Cover the upper half of a rotor hoop on a multicopter, and its motor mount, from outside. The datum is the hoop's centre: x along it, y up, z outboard, in mm.

The hoop is 40 steel tube. Its axis runs at y 220 out to x ±420, falls to y 160 at ±815, then turns down. The mount is an upright cup, 110 across, at x 0, from y 165 to 246. Below it a rotor 261 across spins, with its top at y 155.

M5 fixing points face outboard at (±640, 187) and (±815, 68), at z 29, and at (0, 190), at z 125.7. Hinges at both ends reach up to y 48. A raised guard's 35 tube stands there at z 55.

It carries only wind, up to 60 km/h, and propeller wash, in sun and rain. Twenty a year.

A large, thin, curved skin at twenty a year suits vacuum forming over one tool. ASA stands sun and rain without paint, and 2 mm is enough for wind.

At the ends the shell hugs the hoop: its side lies at z 31, which leaves 6.5 mm to the raised guard. Toward the middle it swells to z 128, to meet the fixing point there, and rises higher over the tube, to clear the cup. The swell fades out smoothly, and the shoulder's radius grows from 16 to 71 mm, so the sheet is not drawn thin. The top has 3 degrees of draft to leave the tool.

The opening under the hoop is routed out. In the middle the skirt stops at y 163, 8 mm above the spinning rotor, and the ends stop at y 52, above the hinges. Five M5 screws hold the shell. The four outer ones pass through slots 11 long in x and 6 high, for the sake of sun and frost: ASA grows about 0.083 mm per metre and kelvin more than the steel hoop, which makes 2.7 mm over 815 mm and 40 K. A 5.5 hole would leave an M5 screw 0.25 mm each way, and the skin would bulge, or crack at its screws; the slots leave 3 mm. The end screws also lie 122 mm below the middle one, which makes 0.4 mm upright, where the slots leave 0.5. The outer screws are only lightly tightened, so that the skin can slide, and a nylon patch on their threads keeps them from working loose. The middle hole is round, 5.5 mm, and keeps the shell in place.

The model, in FreeCAD:

```python
"""Arch."""

from math import cos, pi, radians, sin, tan
import FreeCAD as App
import Part
from FreeCAD import Vector

HOOP_HALF, HOOP_HIGH, HOOP_FLAT, HOOP_CORNER = 815, 220, 420, 160
BEND_R = 110
WRAP_TO = 620
SKIN = 2
ARCH_OFF, ARCH_SIDE, ARCH_SHOULDER, ARCH_RIM, ARCH_END, SKIRT_Z, ARCH_POST_Z = 30, 31, 16, -22, 52, 163, 190
ARCH_SWELLS = [(0, 560, 4, 72, 30), (15, 220, 21, 25, 25)]  # an arch's flare and its hump: level for so far, run out at, and what it adds upward, outward and to the shoulder's radius
CLEAR = {3: 3.4, 4: 4.5, 5: 5.5, 6: 6.6, 8: 9, 10: 11, 12: 13.5}
Z = Vector(0, 0, 1)


def outline(corners, closed=True):
    """The edges of a line through its corners, each (x, y) or (x, y, radius)."""
    points = [Vector(c[0], c[1], 0) for c in corners]
    count, bends, edges = len(points), [], []
    for i, (c, p) in enumerate(zip(corners, points)):
        if len(c) < 3:
            bends.append((p,))
            continue
        a = (points[i - 1] - p).normalize()
        b = (points[(i + 1) % count] - p).normalize()
        half = a.getAngle(b) / 2
        reach = c[2] / tan(half)
        middle = p + (a + b).normalize() * (c[2] / sin(half) - c[2])
        bends.append((p + a * reach, middle, p + b * reach))
    for i, bend in enumerate(bends):
        if len(bend) == 3:
            edges.append(Part.Arc(*bend).toShape())
        if closed or i < count - 1:
            edges.append(Part.LineSegment(bend[-1], bends[(i + 1) % count][0]).toShape())
    return edges


def pad(edges, start, end):
    """Extrudes a closed outline between two heights."""
    face = Part.Face(Part.Wire(edges))
    face.translate(Z * start)
    return face.extrude(Z * (end - start))


def between(a, b, **where):
    """The point of the line a-b that has the given x, y or z."""
    (axis, value), a, b = *where.items(), Vector(*a), Vector(*b)
    k = "xyz".index(axis)
    return a + (b - a) * ((value - a[k]) / (b - a)[k])


def arch_section(run, inset):
    """The arch's section so far from its middle: x away from the hoop's axis, y outward."""
    over, out, shoulder = ARCH_OFF - inset, ARCH_SIDE - inset, ARCH_SHOULDER - inset
    for level, end, *adds in ARCH_SWELLS:
        share = cos(pi / 2 * min(max(run - level, 0) / (end - level), 1)) ** 2
        over, out, shoulder = (size + share * more for size, more in zip((over, out, shoulder), adds))
    draft = tan(radians(3))
    return Part.Wire(outline([(-85, -45), (over + 45 * draft, -45), (over - out * draft, out, shoulder), (-72, out)]))


def arch_body(inset):
    """The arch as a solid: x along the hoop, y up, z outward. With the skin's inset it is the forming tool."""
    half = [(HOOP_HALF, 20), (HOOP_HALF, HOOP_CORNER, BEND_R), (HOOP_FLAT, HOOP_HIGH, 2000)]
    path = outline(half + [(-c[0], *c[1:]) for c in reversed(half)], closed=False)
    length, sections = sum(edge.Length for edge in path), []
    for share in (k / 48 for k in range(49)):
        i, rest = 0, share * length
        while i < len(path) - 1 and rest > path[i].Length:
            rest -= path[i].Length
            i += 1
        first, last = path[i].ParameterRange
        u = first + (last - first) * min(rest / path[i].Length, 1)
        spot, away = path[i].valueAt(u), path[i].tangentAt(u).cross(Z)
        if away.dot(spot) < 0:
            away = away * -1
        section = arch_section(abs(share - 0.5) * length, inset)
        section.Placement = App.Placement(spot, App.Rotation(away, Z, away.cross(Z), "XYZ"))
        sections.append(section)
    return Part.makeLoft(sections, True, False, False, 8)


ARCH_WINDOW = [(HOOP_HALF - 30, 0), (HOOP_HALF - 30, HOOP_CORNER - 30, 90), (HOOP_FLAT, HOOP_HIGH - 36, 1200), (225, HOOP_HIGH - 36, 250), (115, SKIRT_Z, 200)]
ARCH_WINDOW += [(-c[0], *c[1:]) for c in reversed(ARCH_WINDOW)]
ARCH_SCREWS = [(s * u, w) for s in (-1, 1) for u, w in (tuple(between((HOOP_FLAT, HOOP_HIGH, 0), (HOOP_HALF, HOOP_CORNER, 0), x=WRAP_TO + 20))[:2], (HOOP_HALF, ARCH_END + 16))]
ARCH_SLOT = (11, 6)  # along the hoop and upright: at its ends the skin moves 2.7 mm against the steel in sun and frost


def slot(x, y, length, width):
    """The edges of a slot along x, its length measured overall."""
    r, h = width / 2, (length - width) / 2
    return [
        Part.LineSegment(Vector(x - h, y - r, 0), Vector(x + h, y - r, 0)).toShape(),
        Part.Arc(Vector(x + h, y - r, 0), Vector(x + h + r, y, 0), Vector(x + h, y + r, 0)).toShape(),
        Part.LineSegment(Vector(x + h, y + r, 0), Vector(x - h, y + r, 0)).toShape(),
        Part.Arc(Vector(x - h, y + r, 0), Vector(x - h - r, y, 0), Vector(x - h, y - r, 0)).toShape(),
    ]


outer, inner = arch_body(0), arch_body(SKIN)
part = outer.common(Part.makeBox(2000, 400, 200 - ARCH_RIM, Vector(-1000, ARCH_END, ARCH_RIM)))
part = part.cut(inner)
part = part.cut(pad(outline(ARCH_WINDOW), -50, 200))
part = part.cut(Part.makeCylinder(CLEAR[5] / 2, 180, Vector(0, ARCH_POST_Z, 20)))  # the round hole keeps the shell in place
for x, y in ARCH_SCREWS:
    part = part.cut(pad(slot(x, y, *ARCH_SLOT), 20, 200))

result = part
Part.show(result)
```
